The connector box at the foot of a robot arm has an opening 166 mm wide and 114 mm high, through which a fitter reaches the back of the motor inlet. Design the removable panel that closes it and carries that inlet. From the opening's centre, six M5 threads in the box wall lie at 91 mm to each side and 65 mm up and down, and at 65 mm straight above and below. The inlet stands upright, 43 mm to one side. It needs a cut-out of 36 by 108 mm and four M4 screws on 32 by 130 mm; they are 10 mm long and its foot is 5 mm thick. A 1 mm gasket lies between panel and wall, in dust and splashed coolant. A trodden cable pulls on the plug with up to 500 N, about 80 mm out. We need 1,500 a year.

The inlet's screws are 130 mm apart but the opening is only 114 mm high, so they end over the gasket and must not come out at the back. That sets the thickness. Of their 10 mm, 5 lie in the inlet's foot, so a 5 mm plate takes the rest flush. M4 then has seven turns of thread cut straight into the steel, with no nuts to hold behind the panel. The cable's 500 N × 80 mm makes about 310 N at each end of the inlet, which is little for two M4.

The panel is 200 by 148 mm, which gives the gasket a 17 mm land all round the opening. It is laser-cut from mild steel S235, with 4 mm corners and 5.5 mm holes for the six wall screws. Only the four M4 threads are cut afterwards. Bare S235 would rust in the splashed coolant, so the panel is painted.

The model, in build123d:

```python
"""Inlet panel."""

from dataclasses import dataclass
from build123d import *

EDGE_BREAK = 0.3  # of the cut edges that a hand or a cable meets; those that the tumbler breaks are drawn square
PITCH = {3: 0.5, 4: 0.7, 5: 0.8, 6: 1, 8: 1.25, 10: 1.5, 12: 1.75, 16: 2, 20: 2.5}
TAP_DRILL = {3: 2.5, 4: 3.3, 5: 4.2, 6: 5, 8: 6.8, 10: 8.5, 12: 10.2, 16: 14, 20: 17.5}
CLEAR = {3: 3.4, 4: 4.5, 5: 5.5, 6: 6.6, 8: 9, 10: 11, 12: 13.5, 16: 17.5, 20: 22, 24: 26}
X, Y, Z = Vector(1, 0, 0), Vector(0, 1, 0), Vector(0, 0, 1)
CUT = Mode.SUBTRACT


def facing(way, x=0, y=0, z=0):
    """The plane through a point that looks that way."""
    return Plane((x, y, z), Y if abs(way.X) > 0.9 else X, way)


def corners(u, v):
    return (u, v), (-u, v), (-u, -v), (u, -v)


def outline(*points):
    """A sketch through the corners (u, v) or (u, v, radius)."""
    with BuildSketch() as s:
        Polygon(*[p[:2] for p in points], align=None)
        for u, v, r in (p for p in points if len(p) == 3):
            fillet(s.vertices().sort_by_distance((u, v, 0))[0], r)
    return s.sketch


def turned(*profile, on=Plane.XY):
    """The profile (r, z) revolved about the plane's normal."""
    with BuildPart() as p:
        revolve(Plane.XZ * outline(*profile), Axis.Z)
    return on * p.part


@dataclass(frozen=True)
class Holes:
    """Like holes in one face. depth: of the thread or the full diameter; sink: a counterbore (across, deep); above: how far it clears over the face; fine: a fine thread's pitch; broken: its mouth lies open, and has a chamfer."""
    on: Plane
    at: tuple
    d: float
    depth: float
    tapped: bool = False
    through: bool = False
    reamed: bool = False
    sink: tuple = (0, 0)
    above: float = 0
    fine: float = 0
    broken: bool = False

    @property
    def pitch(self):
        return self.fine or PITCH[self.d]

    @property
    def drilled(self):
        return self.depth + (3 * self.pitch if self.tapped and not self.through else 0)

    @property
    def core(self):
        if self.tapped:
            return self.d - self.fine if self.fine else TAP_DRILL[self.d]
        return round(self.d) - (0.2 if self.d < 13 else 0.5) if self.reamed else self.d

    def places(self, frame, lift=0):
        """Where the screws' heads bear."""
        return [frame * self.on.location * Pos(u, v, lift - self.sink[1]) for u, v in self.at]

    def threads(self):
        return [dict(male=False, d=self.d, pitch=self.pitch, to=self.on.from_local_coords((u, v, -self.depth)), **{"from": self.on.from_local_coords((u, v, 0))}) for u, v in self.at]


def drill(*rows):
    """Cuts the holes in the piece that is being built."""
    for h in rows:
        r, core, rim = h.d / 2, h.core / 2, max(h.sink[0], h.d) / 2
        mouth = [(0, h.above), *([(rim + EDGE_BREAK, 0), (rim, -EDGE_BREAK)] if h.broken else [(rim, h.above)]), *[(rim, -h.sink[1]), (r, -h.sink[1])] * (rim > r)]
        run_out = [(core, -z) for z in sorted({h.depth, h.drilled}) if core < r and not h.through]
        bit = turned(*mouth, (r, -h.depth), *run_out, (0, -h.drilled - (0 if h.through else 0.6 * core)))
        add([h.on.location * Pos(u, v) * bit for u, v in h.at], mode=CUT)


BOX_BACK = -378
BOX_T = 5
PANEL_SIZE = (200, 148)
PANEL_T = 5
PANEL_BOLTS = (*corners(91, 65), (0, 65), (0, -65))
PANEL_INLET = facing(Z, 43, 0, PANEL_T)
DATA_INLET = facing(-X, BOX_BACK, -146, 210)
INLETS = [((36, 108), Holes(PANEL_INLET, corners(16, 65), 4, PANEL_T, tapped=True, through=True)), ((24, 73), Holes(DATA_INLET, corners(8.75, 43), 3, BOX_T, tapped=True, through=True))]

with BuildPart() as p:
    with BuildSketch():
        RectangleRounded(*PANEL_SIZE, 4)
        with Locations((PANEL_INLET.origin.X, 0)):
            RectangleRounded(*INLETS[0][0], 3, mode=CUT)
        with Locations(*PANEL_BOLTS):
            Circle(CLEAR[5] / 2, mode=CUT)
    extrude(amount=PANEL_T)
    drill(INLETS[0][1])

result = p.part
```
